In the hollow base of a robot a loop of cables coils and uncoils whenever the robot turns. This part is the floor on which the loop slides. It closes the base from below before the robot is set on the ground. Heights count from the ground.

- Recess in the base's underside: 698 mm across, its ledge at 10 mm, facing down. The opening inside the ledge is 652 mm across.
- The ledge runs all round but for about 220 mm at the rear. There the hollow runs on to 362 mm from the middle.
- Six M6 threads, evenly spaced on a 676 mm circle. The rear lies midway between two of them.
- Nothing may touch the ground, screw heads included.
- Load: about 5 kg of cables, sliding slowly.
- Water that gets in must run out.
- 1,000 a year.

The cables need a smooth, flat floor without edges, and there are only 10 mm for sheet and screw heads together. An M6 head is 6 mm high, so a 3 mm sheet leaves 1 mm over the ground. Ribs or a folded rim would not fit, and the sheet has to be stiff enough by itself.

It is: as a disc held at its rim, 3 mm aluminium sags by about 1 mm under its own weight and 5 kg of cables, with 7 mm of air below. I choose 5052-H32, which stands up to water without any coating, so there is no paint for the cables to rub off.

The disc is 696 mm across, 1 mm clear of the recess all round. A plain disc would not quite close the base: at the rear, where the hollow runs on behind it, a slot 14 to 28 mm wide would stay open. So the disc has a tab there, midway between two screw holes, 208 mm wide, with 16 mm corners and its end 359 mm from the middle. Round the tab 3 to 6 mm stay free, as the wall there is left as cast. Six 6.6 mm holes match the threads, and an 11 mm hole in the middle, where the sheet sags lowest, drains it. With nothing but an outline and holes, it is cut by laser in one go. Then all its edges are deburred, the drain's too, so that they do not chafe the cables.

The part in CadQuery (millimetres):

```python
"""Cable tray. z = 0 is its upper face, which lies against the ledge 10 mm above the ground; +z points down, and +x to the rear."""

import cadquery as cq

CLEAR = {3: 3.4, 4: 4.5, 5: 5.5, 6: 6.6, 8: 9, 10: 11, 12: 13.5, 16: 17.5, 24: 26}
COVER_THICK = 3
TRAY_D = 696  # the cable loop of A1 lies on a tray
TAB_END, TAB_WIDTH = 359, 208  # the tray's tab closes the hollow at the rear, where the ledge is missing

tab = (
    cq.Workplane("XY")
    .moveTo((300 + TAB_END) / 2, 0)
    .rect(TAB_END - 300, TAB_WIDTH)
    .extrude(COVER_THICK)
    .edges("|Z and >X")
    .fillet(16)
)

plate = (
    cq.Workplane("XY")
    .circle(TRAY_D / 2)
    .extrude(COVER_THICK)
    .union(tab)
    # Screws
    .faces(">Z")
    .workplane(origin=(0, 0, 0))
    .polarArray((TRAY_D - 20) / 2, 30, 360, 6)
    .hole(CLEAR[6])
    # Drain
    .faces(">Z")
    .workplane(origin=(0, 0, 0))
    .hole(CLEAR[10])
)

result = plate
```
